Design a robot's forearm housing. Datum: the forearm's axis, below the elbow; x forward, y left, z up. The elbow axis is at x = 0, z = 41.

- Elbow reducer: face y = −180, body 272, twenty M12 on a 298 circle. It gives 4.9 kN m, peak 12.
- Its motor: face y = 38, pilot 180, four M12 on 215. A shaft joins the two: 50 mm across in a 62 mm seal that keeps the reducer's oil out of the arm, and 46 where it passes under the upper rear motor's shaft.
- Wrist: face x = 762, pilot 226, twelve M10 on 208.
- Two rear motors: face x = −196, z = ±82, pilot 110, four M8 on 130. Their 30 mm shafts run forward to the wrist.
- A third motor, 124 square and 233 long, sits inside behind the wrist face; its plugs are fitted by hand.
- Hose box on top: four M10 at x = −166 and 208, y = ±40, z = 218.
- Two end-stop buffers, 212 mm from the elbow axis.
- The shoulder and elbow drives carry its weight.
- 1,000 a year.

Its weight is carried by two drives, so I use aluminium A356, aged to T6, instead of iron. It is sand cast on its side, with one core for the shaft tunnel and one for the elbow gear, and machined from six sides.

The walls are 12 mm. Toward the wrist the body becomes a tube 236 mm across. Even the elbow's full peak would give only 12 × 10⁶/4.5 × 10⁵ = 27 MPa there. Toward the elbow it deepens into a keel that takes both rear motors, one above the other.

Aluminium threads need depth: the reducer's M12 holes are tapped 33 mm deep, the elbow motor's 27. A 110 mm hand hole in the left side, at x = 440, reaches the inner motor's plugs. The two buffers back on one cast shoulder between them, so that their screws take no shear. A fin below has a flat tip, which rests on the machining fixture.

CAD program (CadQuery, mm):

```python
"""Arm. A3 is the elbow's axis, A4 to A6 are the wrist's; the A6 motor is the one inside."""

import math
import cadquery as cq

ARM_DROP = 41
STOCK = 4  # left on a cast face that is machined
DRAFT = math.tan(math.radians(2))
LEAD_IN = 0.8
PITCH = {6: 1, 8: 1.25, 10: 1.5, 12: 1.75}
CENTRE = ((0, 0),)

A3_GEAR_D, A3_GEAR_FACE = 272, 45
A3_CASE_SCREWS = (12, 20, 298)  # thread, count, pitch circle
A4_CASE_CIRCLE = 208
MAIN_MOTOR = (180, 12, 215)  # pilot, screw, screw circle: IEC 60072 flange FF215
WRIST_MOTOR = (110, 8, 130)  # IEC 60072 flange FF130
PILOT_L = 4
BUFFER_W, BUFFER_H, PAD_FACE, PAD_T, BUFFER_BLOCK_T = 44, 56, 14, 24, 20  # a pad on a steel block, which backs on a cast shoulder
BUFFER_BACK = PAD_FACE - PAD_T - BUFFER_BLOCK_T
BUFFER_SCREWS = [(x, BUFFER_BACK + BUFFER_BLOCK_T / 2) for x in (-11, 11)]
ELBOW_FACE = -225
A3_BUFFER_R = 212
A3_BUFFERS = ((33, 1), (-17, -1))
A3_BUFFER_Y = -152
ARM_REAR, ARM_FRONT, ARM_R, ARM_WALL = -196, 762, 118, 12
ARM_ROWS = ((-20, -150, 76, -50, 196, 0.66), (110, -158, 88, -30, 188, 0.64), (240, -148, 102, -42, 166, 0.6), (370, -135, 112, -78, 139, 0.57),
            (500, -124, 117, -107, 123, 0.56), (630, -119, 118, -117, 119, 0.56), (ARM_FRONT + STOCK, -ARM_R, ARM_R, -ARM_R, ARM_R, 0.56))
KEEL_ROWS = ((ARM_REAR - STOCK, -86, 86, -166, 194, 1), (-60, -92, 92, -158, 200, 1), (80, -92, 92, -147, 180, 0.95), (220, -84, 84, -133, 130, 0.85),
             (360, -72, 72, -121, 90, 0.75), (500, -56, 56, -113, 50, 0.65), (640, -40, 40, -108, 20, 0.56))
ARM_HUB_R, ARM_HUB_Y, A3_MOTOR_Y = 162, ELBOW_FACE + A3_GEAR_FACE, 38
SHAFT_Z = 82  # the rear motors and their shafts stand this far over and under the forearm's axis
ARM_PADS, ARM_PAD_Z, ARM_PAD_Y = (-166, 208), 218, 40
NAME_PAD = (610, -129, 226, 52)  # x, y, length, height
WINDOW_X, WINDOW_Z, WINDOW_Y, WINDOW_D = 440, 10, 124, 110  # hand hole at the A6 motor's plugs
WRIST_PILOT_D = 226
WRIST_ANGLES = (8, 24, 42, 60)  # the wrist's screws in each quarter, clear of the two shafts; all but the first go into the arm


def on(origin, normal):
    """A work plane that looks along normal."""
    x_dir = cq.Vector(0, 1, 0) if abs(normal[0]) > 0.5 else cq.Vector(1, 0, 0)
    return cq.Plane(cq.Vector(*origin), x_dir, cq.Vector(*normal))


def side(y, x=0, z=0):
    """The plane at y, seen from the right: its points are (x, z)."""
    return on((x, y, z), (0, -1, 0))


def level(z, x=0, y=0):
    return on((x, y, z), (0, 0, 1))


def shifted(plane, point, turn=0):
    moved = cq.Plane(plane.toWorldCoords(point), plane.xDir, plane.zDir)
    return moved.rotated((0, 0, turn)) if turn else moved


def polar(r, angle):
    return (r * math.cos(math.radians(angle)), r * math.sin(math.radians(angle)))


def ring(count, circle):
    """Points on a pitch circle, half a step off the x axis."""
    return [polar(circle / 2, 180 / count + 360 * k / count) for k in range(count)]


def outline(points, radius=0):
    """A closed polygon; a point's third number, or radius, rounds its corner."""
    corners = [cq.Vector(p[0], p[1], 0) for p in points]
    face = cq.Face.makeFromWires(cq.Wire.makePolygon(corners, close=True))
    for p, corner in zip(points, corners):
        r = p[2] if len(p) > 2 else radius
        if r:
            vertex = min(face.Vertices(), key=lambda v: (v.Center() - corner).Length)
            face = face.fillet2D(r, [vertex])
    return face.outerWire()


def oblong(length, width, radius=0, at=(0, 0)):
    x, y = at
    return outline([(x + i * length / 2, y + j * width / 2) for i, j in ((-1, -1), (1, -1), (1, 1), (-1, 1))], radius)


def spun(profile, plane):
    """Revolves a profile of (radius, height) about the plane's normal."""
    section = cq.Plane(plane.origin, plane.xDir, plane.yDir * -1)
    return cq.Workplane(section).polyline(profile).close().revolve(360, (0, 0, 0), (0, 1, 0)).val()


def drum(d, z0, z1, plane):
    return cq.Workplane(plane).workplane(offset=z0).circle(d / 2).extrude(z1 - z0).val()


def boss(plane, d, depth, slope=0.08):
    """A cast boss that ends on the plane, with stock for facing."""
    return spun([(0, -depth), (d / 2 + slope * (depth + STOCK), -depth), (d / 2, STOCK), (0, STOCK)], plane)


def stacked(*layers):
    """A ruled loft through (plane, outline) layers."""
    return cq.Solid.makeLoft([wire.moved(cq.Location(plane)) for plane, wire in layers], True)


def hull(rows, wall=0):
    """A smooth body along x, drafted from y = 0; with wall, the room inside it. Fullness 0.56 is round, 1 nearly square."""
    sections = []
    for x, y0, y1, z0, z1, full in rows:
        mid, edges = (z0 + z1) / 2, []
        for y in (y0 + wall, y1 - wall):
            for z in (z0 + wall, z1 - wall):
                lean = math.copysign(full * abs(y) * DRAFT, mid - z)
                points = [(x, 0, z), (x, full * y, z + lean), (x, y, mid + full * (z - mid)), (x, y, mid)]
                edges.append(cq.Edge.makeBezier([cq.Vector(*p) for p in points]))
        sections.append(cq.Wire.assembleEdges([edges[0], edges[1], edges[3], edges[2]]))
    return cq.Solid.makeLoft(sections)


def drill_point(radius, z):
    return [(radius, z), (0, z - radius / math.tan(math.radians(59)))]


def faced(plane, d):
    return drum(d, 0, STOCK + 1, plane)


def skimmed(plane, path, d=50, rise=STOCK + 1):
    tool = cq.Workplane(plane)
    for (x0, y0), (x1, y1) in zip(path, path[1:]):
        angle = math.degrees(math.atan2(y1 - y0, x1 - x0))
        length = math.hypot(x1 - x0, y1 - y0)
        tool = tool.pushPoints([((x0 + x1) / 2, (y0 + y1) / 2)]).slot2D(length + d, d, angle).extrude(rise)
    return tool.val()


def seat(plane, d, depth):
    """An H7 bore with a lead-in."""
    r = d / 2
    return spun([(0, 0), (r + LEAD_IN, 0), (r, -LEAD_IN), (r, -depth), (0, -depth)], plane)


def drilled(plane, d, depth):
    return spun([(0, 0), (d / 2, 0), *drill_point(d / 2, -depth)], plane)


def reamed(plane, point, d, depth):
    r = d / 2
    return spun([(0, 0), (r, 0), (r, -depth), (r - 0.1, -depth), *drill_point(r - 0.1, -depth - 2)], shifted(plane, point))


def tapped(plane, points, d, depth, pitch=0):
    pitch = pitch or PITCH[d]
    r, core_r = d / 2, round(d - pitch + 0.01, 1) / 2
    profile = [(0, 0), (r, 0), (r, -depth), (core_r, -depth), *drill_point(core_r, -depth - 3 * pitch)]
    return [spun(profile, shifted(plane, p)) for p in points]


def motor_seat(plane, motor, tap_depth=16):
    pilot_d, screw, screw_circle = motor
    return [seat(plane, pilot_d, PILOT_L + 1), *tapped(plane, ring(4, screw_circle), screw, tap_depth)]


def buffer_planes(plane, radius, stops):
    """Where each buffer stands; its pad looks along y."""
    return [shifted(plane, polar(radius, angle), angle + 90 - 90 * way) for angle, way in stops]


def buffer_seat(plane):
    """Floor and shoulder are milled in one cut."""
    middle = (PAD_FACE + BUFFER_BACK) / 2 + 1
    return [skimmed(plane, [(s * (BUFFER_W / 2 + 1), middle) for s in (-1, 1)], 2 * (middle - BUFFER_BACK), BUFFER_H),
            *tapped(plane, BUFFER_SCREWS, 8, 21)]


def oil_port(plane, depth):
    return [drum(26, 0, STOCK + 1, plane), *tapped(plane, CENTRE, 16, 14, 1.5), drilled(plane, 12, depth)]


ELBOW = side(0, 0, ARM_DROP)
ARM_HUB = side(ARM_HUB_Y, 0, ARM_DROP)
A3_MOTOR_FACE = on((0, A3_MOTOR_Y, ARM_DROP), (0, 1, 0))
REAR_FACES = [on((ARM_REAR, 0, s * SHAFT_Z), (-1, 0, 0)) for s in (1, -1)]
ARM_MOUTH = on((ARM_FRONT, 0, 0), (1, 0, 0))
WRIST_FLOOR = on((ARM_FRONT - PILOT_L - 0.5, 0, 0), (1, 0, 0))
WINDOW_FACE, WINDOW_SCREWS = on((WINDOW_X, WINDOW_Y, WINDOW_Z), (0, 1, 0)), ring(4, WINDOW_D + 20)
WRIST_SCREWS = [polar(A4_CASE_CIRCLE / 2, q + s * a) for a in WRIST_ANGLES for q in (0, 180) for s in (1, -1)]
A3_PLUG = level(ARM_DROP + ARM_HUB_R - 2, 0, -124)
A3_STOPS = buffer_planes(side(A3_BUFFER_Y, 0, ARM_DROP), A3_BUFFER_R, A3_BUFFERS)

# The casting's outside
skin = (
    cq.Workplane(obj=hull(ARM_ROWS))
    .union(hull(KEEL_ROWS))
    .union(spun([(0, 0), (ARM_HUB_R + 4, 0), (ARM_HUB_R, -ARM_HUB_Y + STOCK), (0, -ARM_HUB_Y + STOCK)], ELBOW))
)


def lug(root, tip, waist, *past):
    (high, _), (low, _) = A3_BUFFERS
    low_tips = [polar(tip, low - a) for a in past]
    high_tips = [polar(tip, high + a) for a in reversed(past)]
    return outline([polar(root, low - past[0]), *low_tips, (*polar(waist, (low + high) / 2), 40), *high_tips, polar(root, high + past[0])], 5)


skin = skin.union(stacked((ELBOW, lug(150, 248, 227, 7, -8)), (side(A3_BUFFER_Y - STOCK, 0, ARM_DROP), lug(150, 241, 220, 4.5, -8))))

# the shoulder between the two buffers
shoulder = cq.Workplane(
    obj=stacked((side(A3_BUFFER_Y + 4, 0, ARM_DROP), lug(160, 238, 217, -6.5)),
                (side(A3_BUFFER_Y - BUFFER_H + 2, 0, ARM_DROP), lug(160, 235, 214, -7.2)))
).cut(spun([(0, -40), (160, -40), (160, -18), (186, -6), (189, 40), (0, 40)], ARM_HUB))
skin = skin.union(shoulder)

for x in ARM_PADS:
    middle, end = [oblong(46 - 2 * less, 80 - 2 * less, 5, (x, ARM_PAD_Z + STOCK - 40)) for less in (0, 2)]
    skin = skin.union(stacked((side(-62), end), (side(0), middle), (side(62), end)))

x, y, length, height = NAME_PAD
skin = skin.union(stacked((side(y + 22), oblong(length + 4, height + 4, 5, (x, 0))), (side(y), oblong(length, height, 3, (x, 0)))))

middle, end = [outline([(-22 + less, -130), (-16 + less, -252 + 2 * less, 7), (130 - 2 * less, -130)]) for less in (0, 1)]
skin = skin.union(stacked((side(-8), end), (side(0), middle), (side(8), end)))
skin = skin.union(boss(WINDOW_FACE, WINDOW_D + 40, 50))

# The way for the two shafts and the A6 motor, the A3 gear's chamber and its motor's bowl
room = (
    cq.Workplane(obj=hull(ARM_ROWS, ARM_WALL))
    .union(hull(KEEL_ROWS, ARM_WALL))
    .intersect(drum(600, ARM_REAR + 24, ARM_FRONT - 40, on((0, 0, 0), (1, 0, 0))))
    .cut(drum(2 * ARM_HUB_R - 10, -ARM_HUB_Y - 74, 200, ELBOW))
    .cut(drum(284, -140, -A3_MOTOR_Y + 18, ELBOW))
)
for point in ring(4, MAIN_MOTOR[2]):
    room = room.cut(drum(34, -41, 0, shifted(A3_MOTOR_FACE, point)))
room = (
    room.cut(drum(WINDOW_D + 40, -22, 10, WINDOW_FACE))
    .union(drum(WINDOW_D, -60, 24, WINDOW_FACE))
    .union(drum(188, -60, 24, ARM_MOUTH))
)
for face in REAR_FACES:
    room = room.union(drum(80, -50, 24, face))
    room = room.union(drum(42, ARM_REAR + 30, ARM_FRONT + 24, on((0, 0, face.origin.z), (1, 0, 0))))

r, floor = A3_GEAR_D / 2 - STOCK, -ARM_HUB_Y - 58
hub = spun([(0, 210), (r, 210), (r, floor), (26, floor), (26, 0), (30, 0), (30, -A3_MOTOR_Y - STOCK), (122, -A3_MOTOR_Y - STOCK),
            (124, -A3_MOTOR_Y + 1), (128, -A3_MOTOR_Y + 1), (131, -130), (0, -130)], ELBOW)

# The machined features
thread, count, circle = A3_CASE_SCREWS
ARM_CUTS = [
    faced(ARM_HUB, 2 * ARM_HUB_R + 10), seat(ARM_HUB, A3_GEAR_D, 58),
    *tapped(ARM_HUB, ring(count, circle), thread, 33), reamed(ARM_HUB, (circle / 2, 0), 8, 11),
    seat(side(ARM_HUB_Y + 58, 0, ARM_DROP), 62, 10),
    *(tool for plane in A3_STOPS for tool in buffer_seat(plane)),
    faced(A3_MOTOR_FACE, 250), *motor_seat(A3_MOTOR_FACE, MAIN_MOTOR, tap_depth=27), *oil_port(A3_PLUG, 30),
    faced(WINDOW_FACE, WINDOW_D + 50), *tapped(WINDOW_FACE, WINDOW_SCREWS, 6, 12),
    skimmed(on((ARM_REAR, 0, 0), (-1, 0, 0)), [(y, z * s) for y, s in ((-66, 1), (-22, -1), (22, 1), (66, -1)) for z in (-225, 225)]),
    *(tool for face in REAR_FACES for tool in motor_seat(face, WRIST_MOTOR)),
    faced(ARM_MOUTH, 2 * ARM_R + 10), seat(ARM_MOUTH, WRIST_PILOT_D, PILOT_L + 0.5),
    *tapped(WRIST_FLOOR, WRIST_SCREWS[4:], 10, 25), reamed(WRIST_FLOOR, (A4_CASE_CIRCLE / 2, 0), 8, 11),
    skimmed(on((0, 0, -236), (0, 0, -1)), [(-50, 0), (40, 0)], rise=10),  # the fin's flat tip rests on the fixture
    *(skimmed(level(ARM_PAD_Z, x), [(0, -95), (0, 70)]) for x in ARM_PADS),
    *tapped(level(ARM_PAD_Z), [(x, s * ARM_PAD_Y) for x in ARM_PADS for s in (1, -1)], 10, 22),
]

arm = skin.cut(room).cut(hub).cut(cq.Workplane().newObject(ARM_CUTS))

result = arm
```
